We need the fence post on the closing side of a robot cell's door. Heights are from the floor; x points to the door and y into the cell.

The post stands on a cast foot at 115 mm, whose head is 62 mm square. One M12 screw comes up through its centre. The post's top is at 2,206 mm.

On the y side, rails at 135, 940 and 2,140 mm are held by hammer heads 13.4 mm wide and 4 mm thick. Between them stand panes and panels in rubber channels 8.2 mm wide, which go 19 mm deep.

Three devices need M5 threads. A guard lock that holds 1,000 N has them on the outer face at 1,020 ± 130. A screen's pivot has them on the face away from the door at 1,528 ± 65. An escape button has them on the inner face at 1,300 ± 44, 20 mm toward the door. 150 a year, indoors.

The slots run the whole height, so the post is an extrusion in 6063-T6, sawn to 2,091 mm, then drilled and tapped in a jig. The year's need is about 314 m of section.

It is 60 mm square, which the foot's head carries fully. The slot is 8.2 mm wide and 19 mm deep for the rubber channels. Behind a 2.5 mm lip it widens to 14 mm for the hammer heads, so one slot serves rails and panes. The same slot is on the door's side.

The outer walls are 7.5 mm thick. That gives M5 screws 1.5 diameters of thread straight in the wall, without nuts in a closed hollow. The lock sits 80 mm above the middle rail, which takes most of its 1,000 N. A central port of 10.25 mm is tapped M12, 30 mm deep, for the foot's screw.

The part in CadQuery (millimetres):

```python
"""Latch post. z = 0 is its lower end, on the foot's head, 115 above the floor; x points to the door and y into the cell."""

import math
import cadquery as cq

PITCH = {5: 0.8, 12: 1.75}
DRILL_POINT = 140
FENCE_HIGH = 2210
POST = 60
POST_CAP = 4
GLAZING_SLOT = 19
SLOT_MOUTH, SLOT_LIP, SLOT_WIDE, SLOT_DEEP = 8.2, 2.5, 14, 9
PLINTH = 115
LOCK_Z = 1020
SCREEN_Z = 1528
ESCAPE_X, ESCAPE_Z = 20, 1300


def tap_drill(size, depth):
    """Diameter and depth of the hole under a thread."""
    return round((size - PITCH[size]) * 20) / 20, depth + 3 * PITCH[size]


def drill_point(d):
    return d / 2 / math.tan(math.radians(DRILL_POINT / 2))


def slotted_section(size, core, slots, skin=SLOT_LIP):
    """A square extrusion with a screw port, four webs, and on the sides named in degrees T-slots that go on as glazing slots."""
    wall = SLOT_LIP
    outline = (
        cq.Sketch()
        .rect(size, size)
        .vertices()
        .fillet(3)
        .reset()
        .rect(size - 2 * skin, size - 2 * skin, mode="s")
        .circle(core / 2 + 3.2)
        .rect(size * 1.3, wall, angle=45)
        .rect(size * 1.3, wall, angle=-45)
    )
    for turn in slots:
        side = cq.Location((0, 0, 0), (0, 0, 1), turn)
        for outer, deep, wide, mode in (
            (size / 2, SLOT_DEEP + 2, SLOT_WIDE + 4, "a"),
            (size / 2, size / 2, SLOT_MOUTH + 4, "a"),
            (size / 2, GLAZING_SLOT, SLOT_MOUTH, "s"),
            (size / 2 - wall, SLOT_DEEP - wall, SLOT_WIDE, "s"),
        ):
            outline = (
                outline.push([side * cq.Location((outer - deep / 2, 0, 0))])
                .rect(deep, wide, mode=mode)
                .reset()
            )
    return outline.circle(core / 2, mode="s").clean()


POST_LONG, POST_CORE = FENCE_HIGH - POST_CAP - PLINTH, tap_drill(12, 0)[0]
CORNER_SLOTS = (0, 90)
DOOR_POST_WALL = 7.5
LOCK_SCREWS = [(0, LOCK_Z + z - PLINTH) for z in (-130, 130)]
PIVOT_SCREWS = [(0, SCREEN_Z + z - PLINTH) for z in (-65, 65)]
ESCAPE_SCREWS = [ESCAPE_Z + side * 44 - PLINTH for side in (-1, 1)]

outline = slotted_section(POST, POST_CORE, CORNER_SLOTS, DOOR_POST_WALL)
post = cq.Workplane("XY").placeSketch(outline).extrude(POST_LONG)

# M12 thread in the lower end of the screw port
post = post.cut(cq.Workplane("XY").circle(12 / 2).extrude(30))

# M5 threads through the walls for the lock and the screen's pivot
post = post.cut(
    cq.Workplane("XZ", origin=(0, -POST / 2, 0))
    .pushPoints(LOCK_SCREWS)
    .circle(5 / 2)
    .extrude(-(DOOR_POST_WALL + 3))
)
post = post.cut(
    cq.Workplane("YZ", origin=(-POST / 2, 0, 0))
    .pushPoints(PIVOT_SCREWS)
    .circle(5 / 2)
    .extrude(DOOR_POST_WALL + 3)
)

# M5 threads for the escape release, which run on into the corner web
depth = DOOR_POST_WALL + 2
core, deep = tap_drill(5, depth)
for z in ESCAPE_SCREWS:
    post = post.cut(
        cq.Workplane("XY", origin=(ESCAPE_X, POST / 2, z))
        .polyline([
            (0, 0),
            (5 / 2, 0),
            (5 / 2, -depth),
            (core / 2, -depth),
            (core / 2, -deep),
            (0, -deep - drill_point(core)),
        ])
        .close()
        .revolve(360, (0, 0, 0), (0, 1, 0))
    )

result = post
```
